We need 300 stirrer shafts a year for a glass culture vessel. Heights are from the lid's top face.

The shaft hangs in two 608 bearings, 8 mm bore, at 12 to 19 and 49 to 56. A spacer stands between their inner rings up to 48.3, and DIN 6799 clips 0.7 mm thick sit directly under and over the upper bearing. Two lip seals for 8 mm run on it between -27.4 and -13.4. Two turbines of 29 g each, with 8 mm bores, are clamped on with their discs at -138 and -202. The lower bearing and the turbines go on from below.

At height 80 a 3 x 16 mm spring pin crosses the shaft; the motor's fork drives it with up to 0.2 N m at 1,250 rpm. There is room from -222 to 95, and no bearing is allowed in the culture. The shaft is washed, and autoclaved at 121 °C.

With no bearing at the bottom, stiffness matters more than strength. At the lower turbine, 217 mm under the lower bearing's middle, an 8 mm shaft gives 3 x 193,000 x 201 / (217² x 254) = 9.7 N/mm. With about 60 g moving it would swing at roughly 64 Hz in air, well above the 21 Hz of top speed. Torque is a small matter: in the 6 mm clip grooves it makes 16 x 200 / (π x 6³) = 4.7 MPa.

The material is 316L, for the culture and the steam. Ends and grooves are turned, the pin hole is drilled, and the whole length is ground, which gives the seals a smooth track.

There are two diameters. The bearings sit on 8.005 mm, a light press. Below them the shaft is 7.97 mm, so that the lower bearing and the turbines slide up over the seal track without scoring it.

The shaft is 295 mm long, from -210 to 85, with tapered ends that lead the parts on.

CAD program (CadQuery, mm):

```python
"""Shaft. Heights here are from the bench: the lid's top face, the brief's zero, is at z = 268."""

import cadquery as cq

HOUSING_TOP = 324
BEARING_Z = (280, 317)
SHAFT_D = 8
SHAFT_Z = (58, 353)
PIN_Z = 348
SHAFT_FIT = SHAFT_D + 0.005                 # k5 in the bearings
SHAFT_RUN = SHAFT_D - 0.03                  # below them, so that bearing and turbines slide over the seal track


def turned(*profile):
    """Revolves (diameter, z) corners, closed along the axis."""
    points = [(0, profile[0][1]), *[(d / 2, z) for d, z in profile], (0, profile[-1][1])]
    return cq.Workplane("XZ").polyline(points).close().revolve(360, (0, 0, 0), (0, 1, 0))


CLIP_Z = (BEARING_Z[1] - 0.7, HOUSING_TOP)
d = SHAFT_FIT
run = SHAFT_RUN

(low, high), tip = SHAFT_Z, 6.5
shaft = turned((tip, low), (run, low + run - tip), (run, BEARING_Z[0] - 2), (d, BEARING_Z[0] - 1), (d, high - d + tip), (tip, high))
for z in (CLIP_Z[0] - 0.05, CLIP_Z[1]):  # grooves for DIN 6799 clips
    shaft = shaft.cut(cq.Workplane("XY", origin=(0, 0, z)).circle(d).circle(6 / 2).extrude(0.75))

pin_hole = cq.Workplane("XZ", origin=(0, SHAFT_D / 2, PIN_Z)).circle(3 / 2).extrude(SHAFT_D + 2)
result = shaft.cut(pin_hole)
```
